In a spring-applied motor brake, this is the rotating member that gets squeezed. It carries a bonded friction lining on each face, 86 mm outside, 68 inside and 1.5 mm thick, and passes their torque to a hub on the shaft.

The hub has an external involute spline: module 1.5, 32 teeth, 20°, 51 mm over the tips, 20 mm long. The part must slide freely along it as the brake opens and as the linings wear. When open, the brake leaves only 0.2 mm in all, so the faces have to be flat and parallel.

Three fixed posts, 8 mm thick, stand on a 96 mm circle about the same axis. They come in graded lengths and are picked to suit the measured moving brake plate and the finished, lined part.

Holding torque is 22 N m, up to 3,000 rpm. We need 3,000 a year.

The blank is a flat ring, so it is laser cut from C45 plate without a press tool. The laser leaves a hard skin on C45 that would blunt a broach, so the bore is cut 1 mm under size and turned out to 45.5 mm. The spline is then broached, and both faces are ground, because the whole running clearance is 0.2 mm.

The outside is 86 mm, like the linings, which supports them to the edge and passes the posts with 1 mm to spare.

Thickness is 2.8 mm. At the 48 mm pitch circle 22 N m make 917 N. If only a quarter of the 32 teeth carry it, on flanks 2.75 mm high, the pressure is 917 / (8 × 2.75 × 2.8) = 15 MPa, which is low for a sliding steel spline. A thicker disc would add inertia for no need.

The tooth spaces are 0.1 mm wider than the hub's teeth at the pitch circle. That lets the disc float and centre itself between the two brake faces, at the price of a little backlash when the brake holds.

The part in CadQuery (millimetres):

```python
"""Brake disc."""

import math
import cadquery as cq

DISC_D = 86
DISC_T = 2.8
SPLINE_MODULE, SPLINE_TEETH, SPLINE_PLAY = 1.5, 32, 0.1


def polar(r, angle):
    return r * math.cos(math.radians(angle)), r * math.sin(math.radians(angle))


def spline_outline(root, tip, play):
    """Involute teeth of 20 degrees between two radii, each thicker by play at the pitch circle."""
    pitch = SPLINE_MODULE * SPLINE_TEETH / 2
    base = pitch * math.cos(math.radians(20))
    roll = lambda r: math.tan(a := math.acos(base / max(r, base))) - a
    half = lambda r: math.degrees((math.pi * SPLINE_MODULE / 2 + play) / (2 * pitch) + roll(pitch) - roll(r))
    step = 360 / SPLINE_TEETH
    teeth = cq.Workplane("XY").moveTo(*polar(root, -half(root)))
    for k in range(SPLINE_TEETH):
        a = k * step
        teeth = (
            teeth
            .threePointArc(polar(pitch, a - half(pitch)), polar(tip, a - half(tip)))
            .threePointArc(polar(tip, a), polar(tip, a + half(tip)))
            .threePointArc(polar(pitch, a + half(pitch)), polar(root, a + half(root)))
            .threePointArc(polar(root, a + step / 2), polar(root, a + step - half(root)))
        )
    return teeth.close()


HUB_D = SPLINE_MODULE * (SPLINE_TEETH + 2)
DISC_BORE = SPLINE_MODULE * (SPLINE_TEETH - 2) + 0.5

disc = (
    cq.Workplane("XY")
    .circle(DISC_D / 2)
    .extrude(DISC_T)
    .cut(spline_outline(DISC_BORE / 2, HUB_D / 2 + 0.3, SPLINE_PLAY).extrude(DISC_T))
)

result = disc
```
